Three posts a machine, 900 a year, hold up the steel bows under the hood. Please make one piece that serves all three places.

Heights are from the post's foot.
- The foot is welded on a 40 mm wide tube.
- An 8 mm bow plate is welded against one face. Its lower edge is at 317 mm, and the hood's underside is at 442 mm. In one place, without a window, the hood's rounded corner comes down beside the post: its side passes 2 mm from the post's outer face, and above that face its underside is at 402 mm. In two places the plate has a window from 348 mm upward.
- In one place an M8 bolt comes through the bow. Its tip stands 2 mm out toward the post, 332 mm up and 10 mm off the post's centreline.
- One post also has a 40 mm tube butted against it, centred at 20 mm. Another carries a flat cover arm at 309 mm.

Allow for someone leaning on the hood: 500 N sideways at 350 mm. The post is painted with the frame.

The leaning load decides the section: 500 N × 350 mm is 175 N m at the foot. Box tube of 40 × 40 × 3 mm in S235 keeps that under 40 MPa. It also matches the tube it stands on, so the foot can be welded all round.

I saw it to 384 mm. The top is then 67 mm past the bow's lower edge, so even below a window the weld can run the full 31 mm on each side. It stays 58 mm below the hood, and 18 mm below it at the rounded corner. On the face beside the hood the weld must stand out less than 2 mm.

The bolt tip would otherwise meet the tube's face and stop the bolt with its head 2 mm short of its seat. A 10 mm hole through that wall, 332 mm up and 10 mm off centre, gives it room. The far wall stays whole. Only one place needs the hole, but drilling it in every post in the same jig keeps a single part that cannot be mixed up.

CAD program (FreeCAD, mm):

```python
"""Post."""

import FreeCAD as App
import Part
from FreeCAD import Vector

FORE = Vector(0, 1, 0)
RAIL_Z = 266
DECK = RAIL_Z + 30
OUTER_X = 263
POST_TOP = 720
PLATE_BOLTS = [(-218, 764), (0, 764), (218, 764), (-268, 668), (-70, 668), (88, 668), (253, 668)]  # (x, z)
w, h, wall, length = 40, 40, 3, POST_TOP - DECK - 40  # a sawn length, along z from 0
d, depth = 10, 6
spot = Vector(PLATE_BOLTS[-1][0] - OUTER_X, -20, PLATE_BOLTS[-1][1] - DECK - 40)


def rounded_bar(w, h, length, radius):
    box = Part.makeBox(w, h, length, Vector(-w / 2, -h / 2, 0))
    corners = [e for e in box.Edges if e.BoundBox.ZLength > length / 2]
    return box.makeFillet(radius, corners)


bar = rounded_bar(w, h, length, 1.5 * wall)
bar = bar.cut(rounded_bar(w - 2 * wall, h - 2 * wall, length, 0.5 * wall))
piece = bar.cut(Part.makeCylinder(d / 2, depth, spot, FORE))

result = piece
Part.show(result)
```
